Five places in a robot's wrist need the same short shaft, which turns in a cartridge with two 6004 bearings and carries a gear at each end, in grease. With the cartridge's seat as zero and outward positive, the bearings lie at −50 to −38 and −7 to 5 mm with a spacer between their inner rings, a spur gear at 5 to 24 mm (in one place a reducer's pinion instead, whose 20 mm bore ends at 30 mm), and the inner gear ends at −70 mm, reaching in to −88 or, in a larger size, to −92. All bores are about 20 mm with keyways for 6 × 6 × 16 keys. The peak torque is 90 N m; the small mitre gear, at 70 N m, pushes sideways with 2,970 N at −84 mm. The gears are pressed on, the bearings must not take that force, and 5,000 shafts are needed a year.

The inner gear overhangs its bearing, so bending counts most: 2,970 N on 40 mm to the middle of the first bearing gives 119 N m, or about 150 MPa in a 20 mm shaft. Twisting at 90 N m adds 57 MPa. 42CrMo4 bears that well.

I turn the shaft 115.5 mm long and grind its journals to 20.01 mm. A collar of 25 mm fills the space from −70 to −50. The inner gear is pressed home against one side and the first bearing's inner ring against the other.

Each end has an M8 thread, 14 mm deep. A draw bolt in it pulls the gear on against the shaft itself, and no force passes through the balls: the outer gear stops on the second bearing's inner ring, and the spacer and the first inner ring pass its push on to the collar. A 19 mm groove at 24 mm takes a circlip outside the spur gear. Two milled keyways on the same side clock the gears, and the ends are chamfered to start them.

The part in CadQuery (millimetres):

```python
"""Cross shaft."""

import math
import cadquery as cq

BEARING_FIT = 0.01

SHAFT_D = 20
KEY_L, KEY_W, KEY_SUNK = 16, 6, 3.5  # DIN 6885
KEYWAY_W = KEY_W - 0.02  # P9 in the shaft
TRANSFER_GEAR_L = 19
CHEEK_FLOOR = 16
CHEEKS = {-1: 92, 1: 116}  # inner faces of the right and the left cheek
CARTRIDGE_L = 50
CARTRIDGE_FLANGE = (86, 5)
CARTRIDGE_SEAT = CHEEKS[-1] + CHEEK_FLOOR  # from the apex of its mitre gear

SMALL_MITRE = (2.5, 22, 11, 20, 38, 36)


def turn(profile):
    """A profile of (radius, height) corners, revolved about z."""
    return cq.Workplane("XZ").polyline(profile).close().revolve(360, (0, 0), (0, 1))


def tapped(size, pitch, drill, depth, point=140):
    """A tapped blind hole from z = 0 down. point: the drill's angle."""
    r, core = size / 2, drill / 2
    drilled = depth + 3 * pitch
    tip = core / math.tan(math.radians(point / 2))
    return turn([(0, 0), (r, 0), (r, -depth), (core, -depth), (core, -drilled), (0, -drilled - tip)])


CLIP_D = 19
CLIP_GROOVE = 1.3
GEAR_TOP = CARTRIDGE_FLANGE[1] + TRANSFER_GEAR_L
JOURNAL_R = (SHAFT_D + BEARING_FIT) / 2
SHAFT_TIP, SHAFT_COLLAR = (z - CARTRIDGE_SEAT for z in SMALL_MITRE[3:5])
CROSS_SHAFT = [(9.5, SHAFT_TIP), (JOURNAL_R, SHAFT_TIP + 0.5), (JOURNAL_R, SHAFT_COLLAR), (12.5, SHAFT_COLLAR), (12.5, -CARTRIDGE_L), (JOURNAL_R, -CARTRIDGE_L),
               (JOURNAL_R, GEAR_TOP + 3), (9.5, GEAR_TOP + 3.5)]

shaft = turn([(0, SHAFT_TIP), *CROSS_SHAFT, (0, CROSS_SHAFT[-1][1])])

# closed keyways on the +x side
keyways = (
    cq.Workplane(cq.Plane(origin=(SHAFT_D / 2 - KEY_SUNK, 0, 0), xDir=(0, 0, 1), normal=(1, 0, 0)))
    .pushPoints([(SHAFT_TIP + 9.5, 0), (GEAR_TOP - 9.5, 0)])
    .slot2D(KEY_L + 0.2, KEYWAY_W)
    .extrude(KEY_SUNK + 1)
)

# a draw bolt pulls each gear on, so that no bearing takes the force
draw_thread = tapped(8, 1.25, 6.8, 14)
top_thread = draw_thread.translate((0, 0, CROSS_SHAFT[-1][1]))
tip_thread = draw_thread.rotate((0, 0, 0), (1, 0, 0), 180).translate((0, 0, SHAFT_TIP))

clip_groove = (
    cq.Workplane("XY", origin=(0, 0, GEAR_TOP))
    .circle(CLIP_D)
    .circle(CLIP_D / 2)
    .extrude(CLIP_GROOVE)
)

result = shaft.cut(keyways).cut(top_thread).cut(tip_thread).cut(clip_groove)
```
